Rain must stay out of a robot's electronics box, 280 by 374 mm, 20 a year, with no mould. From the middle of the cover's underside, M2 screws go into the box at (±128.5, 0) and (±128.5, ±122). Batteries of 56 by 270 lift out at x = ±95, each under a hatch that spans x from 61.5 to 128.5 and y from the front edge, -187, to a hinge at 166, with its underside 3 up; hinge screws sit at y = 174, 13 either side of the hatch's centre. Each hatch has a foam ring round the battery that hangs to 4.4 up and wants 1.6 of squeeze. On top, 13 up, lies an arm's deck, 116 wide, held by M4 screws through (±51, ±160); the arm loads it at y = -132 and 158, with 9 N m at peak.

Twenty a year of this size do not pay for a mould, so the lid is routed from ASA sheet, 13 mm thick to bring the deck to its height.

Each hatch lies in a pocket that leaves a 3 mm floor. Round the battery opening, 58 by 294 mm, a kerb 2 mm wide rises another 3 mm. Its crest is 6 mm up and presses 1.6 mm into the foam. Water that gets past the hatch's edge is caught in the gutter outside the kerb. It runs out at the open front, or through 4 mm channels at the rear.

Under the deck the full thickness is needed only where the arm stands. Between those places a hollow of 104 by 244 mm, 8 mm deep, saves about 0.2 kg and leaves a 5 mm roof.

The M2 heads are countersunk in the pocket floors, so the hatches close over them. But these six screws stand in the gutters, inside the gasket on the box's rim, and through bare 2.4 mm holes gutter water would seep past them into the box. So each head is bedded in neutral-cure silicone sealant, and afresh whenever the lid has been off. What squeezes out is wiped flush with the floor, because the hatch's edge comes down on it. The top edge has a 5 mm chamfer.

The model, in FreeCAD:

```python
"""Lid. The middle of its underside lies at (0, 0, 116)."""

import FreeCAD as App
import Part
from FreeCAD import Vector

BOX_W = 280
BOX_L = 374
BOX_R = 6
LID_Z = 116
HATCH_Z = 119
TOP_Z = 129
LID_CHAMFER = 5
HATCH_X0 = 61.5
HATCH_X1 = 128.5
HATCH_GAP = 2.5
HINGE_Y = 166
HATCH_MID = (HATCH_X0 + HATCH_X1) / 2
HINGE_SCREW_X = 13
HINGE_SCREW_Y = 8
PACK = (56, 270, 28)  # seven 26650 cells in two rows
OPENING, KERB_W, KERB_H = (PACK[0] / 2 + 1, PACK[1] / 2 + 12), 2, 3  # half sizes of a battery opening; the hatch's gasket seals on its kerb
DRAIN_W = 4  # the gutters beside the hatches run out at both ends of the lid
LID_SCREWS = [(x, y) for x in (-HATCH_X1, HATCH_X1) for y in (-122, 0, 122)]
DECK_SCREWS = [(x, y) for x in (-51, 51) for y in (-160, 160)]
CLEARANCE = {1.6: 1.8, 2: 2.4, 2.2: 2.5, 2.5: 2.9, 3: 3.4, 4: 4.5, 5: 5.5, 6: 6.6}
PILOT = 1.7  # for 2.2 tapping screws


def level(spots, z):
    return [Vector(x, y, z) for x, y in spots]


def block(xs, ys, zs, r=0):
    """A block between three pairs of faces; r rounds its upright corners."""
    (x0, x1), (y0, y1), (z0, z1) = sorted(xs), sorted(ys), sorted(zs)
    box = Part.makeBox(x1 - x0, y1 - y0, z1 - z0, Vector(x0, y0, z0))
    if r:
        box = box.makeFillet(r, [e for e in box.Edges if abs(e.Curve.Direction.z) > 0.9])
    return box


def both(half):
    return -half, half


def holes(points, d, depth):
    return [Part.makeCylinder(d / 2, depth, p - Vector(0, 0, depth)) for p in points]


def lead_ins(points, d, size):
    return [Part.makeCone(d / 2 - 0.2, d / 2 + size, size + 0.2, p - Vector(0, 0, size + 0.2)) for p in points]


def countersunk(points, d, depth):
    """For ISO 10642 heads."""
    return holes(points, CLEARANCE[d], depth) + lead_ins(points, CLEARANCE[d], (2.25 * d - CLEARANCE[d]) / 2)


FRONT_Y = -BOX_L / 2
POCKET_R = 8


def hinge_screws(middle, side):
    return [(middle + x, HINGE_Y + side * HINGE_SCREW_Y) for x in both(HINGE_SCREW_X)]


def round_opening(middle, out, zs):
    """A block that stands so far outside a battery opening."""
    return block([middle + x for x in both(OPENING[0] + out)], both(OPENING[1] + out), zs, POCKET_R + out)


DRAINS = [((side * x0, HINGE_Y - 12), (side * (x0 + DRAIN_W), BOX_L / 2 + 6)) for side in (-1, 1) for x0 in (HATCH_X0 - HATCH_GAP, HATCH_X1 + HATCH_GAP - DRAIN_W)]
LID_HOLLOW = (both(52), (-104, 140), (LID_Z, TOP_Z - 5))  # lightens it under the deck, between the shoulder and the arm's rest

lid = block(both(BOX_W / 2), both(BOX_L / 2), (LID_Z, TOP_Z), BOX_R)
lid = lid.makeChamfer(LID_CHAMFER, [e for e in lid.Edges if e.CenterOfMass.z > TOP_Z - 0.01])
for side in (-1, 1):
    lid = lid.cut(block((side * (HATCH_X0 - HATCH_GAP), side * (HATCH_X1 + HATCH_GAP)), (FRONT_Y - 10, HINGE_Y + 0.5), (HATCH_Z, TOP_Z), 6.5))
    lid = lid.fuse(round_opening(side * HATCH_MID, KERB_W, (HATCH_Z, HATCH_Z + KERB_H)))
    lid = lid.cut(round_opening(side * HATCH_MID, 0, (LID_Z, HATCH_Z + KERB_H)))
    lid = lid.cut(holes(level(hinge_screws(side * HATCH_MID, 1), TOP_Z), PILOT, 7))
lid = lid.cut(holes(level(DECK_SCREWS, TOP_Z), CLEARANCE[4], TOP_Z - LID_Z))
for corners in DRAINS:
    lid = lid.cut(block(*zip(*corners), (HATCH_Z, TOP_Z)))
lid = lid.cut(countersunk(level(LID_SCREWS, HATCH_Z), 2, HATCH_Z - LID_Z))  # in the gutters, so the heads are bedded in neutral-cure silicone
lid = lid.cut(block(*LID_HOLLOW, POCKET_R))

result = lid.removeSplitter()
Part.show(result)
```
